Top of a robot controller that pupils press, read and build on. Heights count from the controller's underside, x and y from its centre.

The body below measures 55.8 x 87.8 mm with 3.2 mm corners and ends at z 24. Under the sockets, within 26.5 mm of the middle, its long walls rise to 25.2. The circuit board's top is at 25.2; body and board have 2.5 mm holes at x ±14, y ±24.

To reach from outside:
- six sockets, 10.4 x 5 mm, standing on the board at y -16, 0 and 16 on both long sides
- a USB socket, 7.5 x 2.5 mm, at x 0, z 28 in the end y -44, with a lamp at x 8
- a 16 mm light ring at y 32, between two arrow keys 8 mm wide that reach x ±21
- an 8.4 mm key at x -16, y -32.

Twenty-five lamps in a 41.2 mm square grid must show on top. Under the top, a lug 4 mm wide stands out 1 mm from the light ring toward this grid. 4.8 mm pins enter from above at x ±24, y ±40, 8 mm deep. Total height 32 mm; 200,000 a year.

The lamps must show, yet a window would need another piece and a seam. I leave the top closed and mould it in white ABS, 1.2 mm thick, so that the lamps shine through it.

The cover is a shallow tray from z 24 to 31.9. Its long sides are cut out round the body's raised walls and the six sockets, which are open downward. So the sockets need no slides. Only the USB mouth and the lamp's hole need one.

Keys and ring get 0.15 mm of gap all round, with a chamfer inside so that they drop in easily when the cover lies face down. Short ribs under the top locate the lamp grid and keep the ring from turning.

Four bosses reach down to the board at z 25.2 and clamp it. Their 1.8 mm pilots take screws from below, so none show on top. Solid seats in the corners hold the building pins, whose lips catch under them.

The model, in build123d:

```python
"""Hub cover."""

import math
from build123d import *

SIDES = -1, 1
CORNERS = [(a, b) for a in SIDES for b in SIDES]
PITCH = 8
CELL = PITCH / 2
PLAY = 0.1  # every face stands this far inside its cell
HALF = CELL - PLAY
HOLE_D = 4.9
RECESS_D = 6.2
LAND = 3.1  # from the middle of a hole to the floor of its recess
BLIND = CELL + LAND  # from a cell's face to where the pin's lip catches
DRAFT = 0.6
LEAN = math.tan(math.radians(DRAFT))
LEAD_IN = 0.3
WALL, RIB = 1.2, 1.1  # of all shells
PILOT_D = 1.8
HUB_X, HUB_Y, HUB_TOP, HUB_SEAM, HUB_R, HUB_EDGE = 28 - PLAY, 44 - PLAY, 32 - PLAY, 24, 3.2, 0.5
HUB_CORNERS = [(a * 3 * PITCH, b * 5 * PITCH) for a, b in CORNERS]
COLUMN_HALF = 3.6
BOARD_Z = HUB_SEAM
BOARD_T = 1.2
BOARD_TOP = BOARD_Z + BOARD_T
HUB_SCREWS = [(a * 14, b * 24) for a, b in CORNERS]
HUB_BOSS_D = 4.6
PORTS_Y = (-16, 0, 16)
PORT_W = 10.4
PORT_H = 5
PORT_RISE = 26.5, 29  # the body's wall rises under the ports between these two y
USB_Z = 28
USB_MOUTH = (8, 3)
LAMP_X, LAMP_D = 8, 1.6
KEYS_Y = 32
RING_D = 16
ARROW_END = 21
ARROW_W = 8
RADIO_KEY, RADIO_KEY_D = (-16, -32), 8.4
GUIDE_L, GUIDE_H = 3, 1.5  # ribs under the cover that locate baffle and light ring
KEY_GAP = 0.15
RING_LUG = (4, 1)
LED_ROWS = 5
BAFFLE_WALL = 1.2
HERE = [(0, 0, 0)]
CUT = Mode.SUBTRACT


def about(half, middle=0):
    return middle - half, middle + half


def put(shape, places, mode=Mode.ADD):
    with Locations(*places):
        add(shape, mode=mode)


def drafted(outline, z0, z1, mode=Mode.ADD, places=HERE):
    """An outline drawn out from z0 to z1, narrowing by the draft."""
    with BuildPart() as prism:
        way = math.copysign(1, z1 - z0)
        extrude(outline, abs(z1 - z0), dir=(0, 0, way))
        draft(prism.faces().filter_by(Plane.XY, reverse=True), Plane((0, 0, 0), z_dir=(0, 0, way)), DRAFT)
    put(Pos(Z=z0) * prism.part, places, mode)


def oblong(x, y, r=0):
    with BuildSketch() as outline, Locations((sum(x) / 2, sum(y) / 2)):
        sides = abs(x[1] - x[0]), abs(y[1] - y[0])
        RectangleRounded(*sides, r) if r else Rectangle(*sides)
    return outline.sketch


def slot(length, width, angle=0):
    with BuildSketch() as outline:
        SlotOverall(length, width, rotation=angle)
    return outline.sketch


def disc_outline(d):
    with BuildSketch() as outline:
        Circle(d / 2)
    return outline.sketch


def turned(*profile):
    """The solid that a closed line of (radius, z) makes about Z."""
    with BuildPart() as solid:
        with BuildSketch(Plane.XZ):
            with BuildLine():
                Polyline(*profile, close=True)
            make_face()
        revolve(axis=Axis.Z)
    return solid.part


def post(d, z0, z1, mode=Mode.ADD, places=HERE):
    """A boss or cored hole that is d across at z0 and narrows by the draft toward z1."""
    put(turned((0, z0), (d / 2, z0), (d / 2 - LEAN * abs(z1 - z0), z1), (0, z1)), places, mode)


def blind_pin_hole(past=PLAY):
    """A Technic pin hole cored from one side; it opens into a slot or room, where the pin's lip catches."""
    r = HOLE_D / 2
    return turned((0, -LAND - past), (r - LEAN * (LAND + past), -LAND - past), (r + LEAN * LAND, LAND), (RECESS_D / 2, LAND), (RECESS_D / 2 + LEAN, CELL), (0, CELL))


def blind_pin_holes(places, past=PLAY):
    put(blind_pin_hole(past), places, CUT)


def port_rise(play=0):
    """The raised part of the body's long walls, under the ports."""
    top, foot = (y + play for y in PORT_RISE)
    with BuildPart() as rise:
        with BuildSketch(Plane.YZ.offset(HUB_X - WALL - play)):
            Polygon((-foot, HUB_SEAM), (foot, HUB_SEAM), (top, BOARD_TOP), (-top, BOARD_TOP), align=None)
        extrude(amount=WALL + 2 * play)
        mirror(about=Plane.YZ)
    return rise.part


x_in, y_in, ceiling = HUB_X - WALL, HUB_Y - WALL, HUB_TOP - WALL
with BuildPart() as cover:
    drafted(oblong(about(HUB_X), about(HUB_Y), HUB_R), HUB_SEAM, HUB_TOP)
    fillet(cover.faces().sort_by(Axis.Z)[-1].edges(), HUB_EDGE)
    drafted(oblong(about(x_in), about(y_in), HUB_R - WALL), HUB_SEAM, ceiling, CUT)
    for x, y in HUB_CORNERS:
        seat = [(v - math.copysign(COLUMN_HALF, v), math.copysign(wall + LEAD_IN, v)) for v, wall in ((x, x_in), (y, y_in))]
        drafted(oblong(*seat, HUB_R - WALL), ceiling, HUB_TOP + PLAY - BLIND)
    blind_pin_holes([(*at, HUB_TOP - HALF) for at in HUB_CORNERS])
    post(HUB_BOSS_D, ceiling, BOARD_TOP, places=HUB_SCREWS)
    post(PILOT_D, BOARD_TOP, ceiling, CUT, HUB_SCREWS)
    add(port_rise(2 * PLAY), mode=CUT)
    drafted(oblong((x_in - 1, HUB_X + 1), about(PORT_W / 2 + 2 * PLAY)), HUB_SEAM, BOARD_TOP + PORT_H + PLAY, CUT, [Pos(Y=y) * turn for y in PORTS_Y for turn in PolarLocations(0, 2)])
    with BuildSketch(Plane.XZ.offset(HUB_Y)):
        with Locations((0, USB_Z)):
            RectangleRounded(*USB_MOUTH, 1)
        with Locations((LAMP_X, USB_Z)):
            Circle(LAMP_D / 2)
    extrude(amount=-2 * WALL, mode=CUT)
    # the keys' openings, with a lead-in on the inside
    for outline, at in ((slot(2 * (ARROW_END + KEY_GAP), ARROW_W + 2 * KEY_GAP), (0, KEYS_Y)), (disc_outline(RING_D + 2 * KEY_GAP), (0, KEYS_Y)), (disc_outline(RADIO_KEY_D + 2 * KEY_GAP), RADIO_KEY)):
        with BuildPart(mode=Mode.PRIVATE) as opening:
            extrude(outline, WALL)
            extrude(offset(outline, LEAD_IN, mode=Mode.PRIVATE), LEAD_IN, taper=45)
        put(opening.part, [(*at, ceiling)], CUT)
    # guides: two on each side of the baffle, and one on each side of a lug of the light ring
    baffle, lug = (LED_ROWS * PITCH + BAFFLE_WALL) / 2 + PLAY, RING_LUG[0] / 2 + KEY_GAP
    for s in SIDES:
        drafted(oblong((baffle, baffle + RIB), about(GUIDE_L / 2, s * PITCH)), ceiling, ceiling - GUIDE_H, places=PolarLocations(0, 4))
        drafted(oblong((s * lug, s * (lug + RIB)), about(RING_LUG[1] / 2, KEYS_Y - RING_D / 2 - RING_LUG[1])), ceiling, ceiling - GUIDE_H)

result = cover.part
```
